Chips that fall on a gantry carriage's rollers get rolled into the rail. Each of the four rollers needs a shield that also carries a felt wiper.

Datums are the roller's axis and the face of the carriage plate. The roller is 60 mm across and 26 mm wide, with its middle 22 mm off the plate. Its stud has a 28 mm collar, 8 mm high, on the plate. At the two lower rollers the stud is eccentric: turning it shifts roller and collar by up to 1 mm toward the rail or away from it, and by up to 2 mm along it, all to one side. The rail's edge passes 23 mm from the axis. Beyond 34 mm off the plate, the beam begins 31 mm from the axis on that same side. On one flank a steel block stands 40 mm from the axis.

The plate has two M4 threads, 22 mm either side of the axis and 12 mm away from the rail. The wiper, 6 mm thick with its backing strip, takes two M4 x 10 screws, 15 mm from the axis toward the rail, at 15 and 29 mm off the plate. It sits on the left flank at two rollers and on the right at the others. 480 a year, in coolant mist.

The shield is an open box bent from one 2 mm DC01 blank: a floor on the plate and three walls. The fourth side stays open for the rail and ends 21 mm from the axis, 2 mm short of the rail's edge.

The walls stand 34 mm out, which leaves 2 mm round the roller and 6 mm to the steel block. They are 37 mm high, just past the roller's outer face at 35 mm. A 33 mm hole in the floor clears the stud's collar. An eccentric stud, turned from where its roller stands midway between the flanks, takes 1 mm of the 2 mm round the roller at a quarter turn, and all of it at half a turn, where the roller rubs on a flank. It must therefore be set within a quarter turn either way, which already gives the full 1 mm toward the rail or away from it.

Two millimetres of sheet is too thin for an M4 thread, so the wiper's screws go into self-clinching nuts in 5.4 mm holes. Both flanks have these holes, and the nuts are pressed into whichever side is needed. One blank therefore serves all four rollers. The holes' centres lie only 6 mm from the wall's open edge, where an M4 clinching nut wants about 7 mm, so that edge is backed by a stop while the nuts are pressed in; without one it bulges.

The walls are not joined at the corners, which saves welding. But if the wall opposite the rail is only as wide as its bend, 56 mm, this leaves a slot 4 mm wide at each corner, and at the upper rollers chips fall straight through it onto the roller. From 5 mm off the plate upward, that wall is therefore 68 mm wide and roofs over both flanks. Lower down the slots stay open, but chips that fall through them pass behind the roller, which begins 9 mm off the plate. The 4 mm left between the wall and the flanks still lets coolant drain. Zinc plating protects the sheet.

CAD program (CadQuery, mm):

```python
"""Roller cover. An open box round an X roller; the rail passes on its -y side."""

import math
import cadquery as cq


def grid(xs, ys):
    return [(x, y) for x in xs for y in ys]


def both(half, about=0):
    return (about - half, about + half)


CLEAR = {4: 4.5, 5: 5.5, 6: 6.6, 8: 9, 10: 11, 16: 17.5}
RAIL_T = 24
PLATE_GAP = 10
ROLLER_MID = PLATE_GAP + RAIL_T / 2
COVER_T, COVER_HALF, COVER_OPEN, COVER_H, COVER_HOLE = 2, 34, -21, 37, 33
COVER_ROOF = 5  # from this height up, the wall opposite the rail roofs over both flanks
COVER_SCREWS, WIPER_SCREWS = grid(both(22), [12]), grid(both(7), [-15])
CLINCH_HOLE = 5.4  # for a self-clinching nut M4; a stop backs the wall's open edge while it is pressed in


def flange(t, width, height):
    """A wall bent up from a sheet on z = 0, at an inner radius of one thickness, with its outer face on x = 0."""
    outer, inner = (2 * t - r * math.sqrt(0.5) for r in (2 * t, t))
    return (
        cq.Workplane("XZ")
        .moveTo(2 * t, 0)
        .threePointArc((outer, outer), (0, 2 * t))
        .lineTo(0, height)
        .lineTo(t, height)
        .lineTo(t, 2 * t)
        .threePointArc((inner, inner), (2 * t, t))
        .close()
        .extrude(width / 2, both=True)
    )


flat, wall = COVER_HALF - 2 * COVER_T, COVER_HALF - 3 * COVER_T
sheet = cq.Workplane("XY", origin=(0, COVER_OPEN, 0))
cover = sheet.box(2 * flat, wall - COVER_OPEN, COVER_T, centered=(True, False, False)).union(
    sheet.box(2 * wall, flat - COVER_OPEN, COVER_T, centered=(True, False, False), combine=False)
)
for side in both(1):
    cover = cover.union(
        flange(COVER_T, wall - COVER_OPEN, COVER_H)
        .rotate((0, 0, 0), (0, 0, 1), 90 + 90 * side)
        .translate((side * COVER_HALF, (wall + COVER_OPEN) / 2, 0))
    )
cover = cover.union(
    flange(COVER_T, 2 * wall, COVER_H)
    .rotate((0, 0, 0), (0, 0, 1), -90)
    .translate((0, COVER_HALF, 0))
)
cover = cover.union(
    cq.Workplane("XY", origin=(0, COVER_HALF - COVER_T, COVER_ROOF))
    .box(2 * COVER_HALF, COVER_T, COVER_H - COVER_ROOF, centered=(True, False, False))
)
cover = cover.cut(
    cq.Workplane("XY")
    .circle(COVER_HOLE / 2)
    .pushPoints(COVER_SCREWS)
    .circle(CLEAR[4] / 2)
    .extrude(COVER_T)
)
cover = cover.cut(
    cq.Workplane("YZ")
    .pushPoints([(y, ROLLER_MID + x) for x, y in WIPER_SCREWS])
    .circle(CLINCH_HOLE / 2)
    .extrude(COVER_HALF, both=True)
)

result = cover
```
